A saw spindle runs in a steel tube, 83 in diameter, that lies above a flat slide plate. This part supports the tube near the blade; another support stands 278 further back.

- The tube's axis is 50 above the plate. The tube is welded to the support and the two are machined together afterwards.
- The plate is 12 thick and may be tapped and reamed.
- The support is centred 44 behind the tube's blade end.
- A guard's leg stands on the plate, 66 to one side of the axis.
- Loads at the support: up to 300 N lifting in a blade jam, and 100 N sideways from the feed.
- The spindle must return square to the feed after removal.
- 60 a year.

Loads are small, so stiffness and repeatable position decide the shape. It is a low S235 block, 38 along the tube and 24 high, milled with a hollow of 83 to cradle the tube. Under the tube 8.5 mm of steel remains, and the hollow is 65 wide at the top, which gives long weld seams.

Two M10 screws, 104 apart, stand outside the tube, where a key reaches them from above. At 126 wide the block ends 63 from the axis, 3 short of the guard's leg.

Welding pulls the parts, so the sole is faced and the screw holes are drilled on the finished weldment. A blind hole for a 6 mm dowel, 40 to one side, is reamed together with the plate once the spindle is square. With a dowel at the other support it fixes the direction.

CAD program (FreeCAD, mm):

```python
"""Nose saddle."""

import FreeCAD as App
import Part
from FreeCAD import Vector

CENTRE_H = 50
HOUSING_D = 83
SADDLE_H = 24
NOSE_SADDLE_L = 38
NOSE_SADDLE_W = 126
NOSE_SADDLE_HOLES = 104
SADDLE_DOWEL_Y = 40  # dowels keep the spindle square to the feed
CLEAR = {4: 4.5, 5: 5.5, 6: 6.6, 8: 9, 10: 11, 12: 13.5}
DOWEL_D = 6
DOWEL_DEPTH = 13
DOWEL_HOLE = DOWEL_D - 0.02  # reamed under size, so that the pins are a press fit


def pair(spacing):
    return -spacing / 2, spacing / 2


def dowel_hole(x, y):
    """Blind reamed hole in a sole on z = 0, which ends in the drill's point."""
    wall = Part.makeCylinder(DOWEL_HOLE / 2, DOWEL_DEPTH, Vector(x, y, 0))
    point = Part.makeCone(DOWEL_HOLE / 2, 0, 0.3 * DOWEL_HOLE, Vector(x, y, DOWEL_DEPTH))
    return wall.fuse(point)


def cradle(length, width, height, centre):
    """A block on z = 0, hollowed for the housing, whose axis lies along X at that height."""
    block = Part.makeBox(length, width, height, Vector(-length / 2, -width / 2, 0))
    housing = Part.makeCylinder(HOUSING_D / 2, length + 2, Vector(-length / 2 - 1, 0, centre), Vector(1, 0, 0))
    return block.cut(housing)


def make_nose_saddle():
    piece = cradle(NOSE_SADDLE_L, NOSE_SADDLE_W, SADDLE_H, CENTRE_H)
    for y in pair(NOSE_SADDLE_HOLES):
        piece = piece.cut(Part.makeCylinder(CLEAR[10] / 2, SADDLE_H + 2, Vector(0, y, -1)))
    piece = piece.cut(dowel_hole(0, SADDLE_DOWEL_Y))
    return piece.removeSplitter()


result = make_nose_saddle()
Part.show(result)
```
